We need the body between the two windows of a flow cuvette, 2,000 a year. Datum: centre of its base; x across, y along the beam, z up, in mm.

- Quartz windows, 9.6 × 15.5, are fused on at y ±5.00 (±0.005 each). Their lower corners are bevelled 0.6, the upper ones 0.2.
- Beam: 4 across, at x 0, z 8.5. It needs a 1.8 opening through the sample; no light may pass beside it.
- A clear block fills x ±4.8, y −5 to −2, z 11.5 to 15.5. Sample comes down its 0.7 bore at (3, −3.5).
- Outlet tube: 2.0 outside, 1.5 bore, 118° coned end, at (−2, 3), with the bore's edge at z 11.82. It is cemented in and pulled up with 11 N.
- The head's legs are 9.8 apart; its roof is at z 15.6.

Hold 45 µl at most up to the rear window, pass 0.6 particles, trap no air. 3 bar, 4 to 50 °C, ethanol.

Light must pass only through the sample, so the body is black quartz glass, which also fuses to the windows. It is sawn from bar, ground and drilled.

- **Chamber:** a 2 mm bore at z 8.5 gives the opening and holds 31 µl.
- **Channels:** grooves in the two window faces, since a diamond point reaches them and the windows roof them. The front one is a J that enters the chamber from below; the rear one climbs from its roof, so air leaves with the flow.
- **Groove section:** a 60° vee, 1.4 wide and 1.1 deep, passes a 0.8 ball. The J adds about 9 µl.
- **Cross holes:** 0.7 and 1.5, to match the tube bores. Their roofs at z 11.2 are above both grooves.
- **Outlet socket:** 2.1 across and 3.5 deep leaves 0.05 for cement: 11 / (π × 2 × 3.5) = 0.5 MPa.
- **Outline:** 9.6 wide and 15.5 high, 0.1 clear of the head for glue, with the windows' corner bevels.

CAD program (OpenSCAD, mm):

```openscad
// Core.

$fn = 96;

PATH = 10;  // light path, the core's thickness
BEAM_Z = 8.5;  // standard beam height above the holder's floor
CHAMBER_D = 2;  // holds 31 microlitres
BLOCK_W = 9.6;
BLOCK_H = 15.5;
PORT_H = 4;
PORT_T = 3;  // it lies in a rebate; behind it the black core runs up to the head and masks the beam
PORT_Z = BLOCK_H - PORT_H;
BEVEL = 0.6;
TOP_BEVEL = 0.2;
POINT_ANGLE = 118;  // of the drills
POINT_SLOPE = tan(90 - POINT_ANGLE / 2);
TUBE_WALL = 0.25;
INLET_AT = [3, -3.5];
INLET_D = 1.2;
OUTLET_AT = [-2, 3];
OUTLET_D = 2;
SOCKET_DEPTH = 3.5;
SOCKET_PLAY = 0.1;  // room for the cement, behind the seat
GROOVE_W = 1.4;
GROOVE_ANGLE = 60;  // a smooth vee, as a conical diamond point grinds it in one run
GROOVE_TIP = 0.1;
GROOVE_DEPTH = (GROOVE_W - GROOVE_TIP) / 2 / tan(GROOVE_ANGLE / 2);
HOOK_Z = 6.5;  // centre of the J's bend
HOOK_R = INLET_AT[0] / 2;
CROWN_Z = 11.2;  // roof of the cross holes from grooves to tubes; no groove is higher, so that none keeps air
GROOVE_END_Z = CROWN_Z - OUTLET_D / 2 + TUBE_WALL;
eps = 0.01;  // overlap of the cutters
GROOVE_MOUTH = GROOVE_W + 2 * eps * tan(GROOVE_ANGLE / 2);  // width of the vee, eps outside the face


// The conical point, sunk to the groove's full depth at a point of the face.
module groove_point(at) {
    translate([at[0], at[1], -eps])
        cylinder(h = GROOVE_DEPTH + eps, r1 = GROOVE_MOUTH / 2, r2 = GROOVE_TIP / 2);
}

// A straight run of a groove.
module groove_line(from, to) {
    hull() {
        groove_point(from);
        groove_point(to);
    }
}

// A bend of a groove, counterclockwise from the angle start.
module groove_arc(centre, r, start, angle) {
    translate(centre)
        rotate(start)
            rotate_extrude(angle = angle)
                polygon([
                    [r - GROOVE_MOUTH / 2, -eps],
                    [r + GROOVE_MOUTH / 2, -eps],
                    [r + GROOVE_TIP / 2, GROOVE_DEPTH],
                    [r - GROOVE_TIP / 2, GROOVE_DEPTH]
                ]);
}

// The J groove, from the chamber to the inlet's cross hole.
module inlet_groove() {
    groove_line([0, BEAM_Z], [0, HOOK_Z]);
    groove_arc([HOOK_R, HOOK_Z], HOOK_R, 180, 180);
    groove_line([INLET_AT[0], HOOK_Z], [INLET_AT[0], GROOVE_END_Z]);
}

// The rear groove, from the chamber to the outlet's cross hole.
module outlet_groove() {
    dx = OUTLET_AT[0];
    dz = GROOVE_END_Z - BEAM_Z;
    r = (dx * dx + dz * dz) / (-2 * dx);
    groove_point([0, BEAM_Z]);
    groove_arc([-r, BEAM_Z], r, 0, atan2(dz, dx + r));  // climbs from the roof, so that bubbles leave
    groove_point([OUTLET_AT[0], GROOVE_END_Z]);
}

// Lays a groove into the core's front (-1) or rear (1) face.
module in_face(side) {
    mirror([0, side < 0 ? 1 : 0, 0])
        translate([0, PATH / 2, 0])
            rotate([90, 0, 0])
                children();
}

// The room of a drilled hole with its point, from z = 0 down.
module blind_hole(d, depth) {
    rotate_extrude()
        polygon([
            [0, eps],
            [0, -depth - d / 2 * POINT_SLOPE],
            [d / 2, -depth],
            [d / 2, eps]
        ]);
}

// The room of a tube's socket, and of the elbow that carries its bore on to the front (-1) or rear (1) face.
module port(at, d, side) {
    bore = d - 2 * TUBE_WALL;
    elbow_z = CROWN_Z - bore / 2;
    translate([at[0], at[1], BLOCK_H]) {
        blind_hole(d + SOCKET_PLAY, SOCKET_DEPTH);
        blind_hole(bore, BLOCK_H - elbow_z);
    }
    translate([at[0], side * PATH / 2, elbow_z])
        rotate([-90 * side, 0, 0])
            blind_hole(bore, PATH / 2 - side * at[1]);
}

module channels() {
    in_face(-1) inlet_groove();
    in_face(1) outlet_groove();
    port(INLET_AT, INLET_D, -1);
    port(OUTLET_AT, OUTLET_D, 1);
}

module block() {
    rotate([90, 0, 0])
        linear_extrude(height = PATH, center = true)
            polygon([
                [-BLOCK_W / 2 + BEVEL, 0],
                [BLOCK_W / 2 - BEVEL, 0],
                [BLOCK_W / 2, BEVEL],
                [BLOCK_W / 2, BLOCK_H - TOP_BEVEL],
                [BLOCK_W / 2 - TOP_BEVEL, BLOCK_H],
                [-BLOCK_W / 2 + TOP_BEVEL, BLOCK_H],
                [-BLOCK_W / 2, BLOCK_H - TOP_BEVEL],
                [-BLOCK_W / 2, BEVEL]
            ]);
}

module core() {
    difference() {
        block();
        // rebate of the port
        translate([-BLOCK_W / 2 - eps, -PATH / 2 - eps, PORT_Z])
            cube([BLOCK_W + 2 * eps, PORT_T + eps, PORT_H + eps]);
        // chamber
        translate([0, 0, BEAM_Z])
            rotate([90, 0, 0])
                cylinder(h = PATH + 2 * eps, d = CHAMBER_D, center = true);
        channels();
    }
}

core();
```
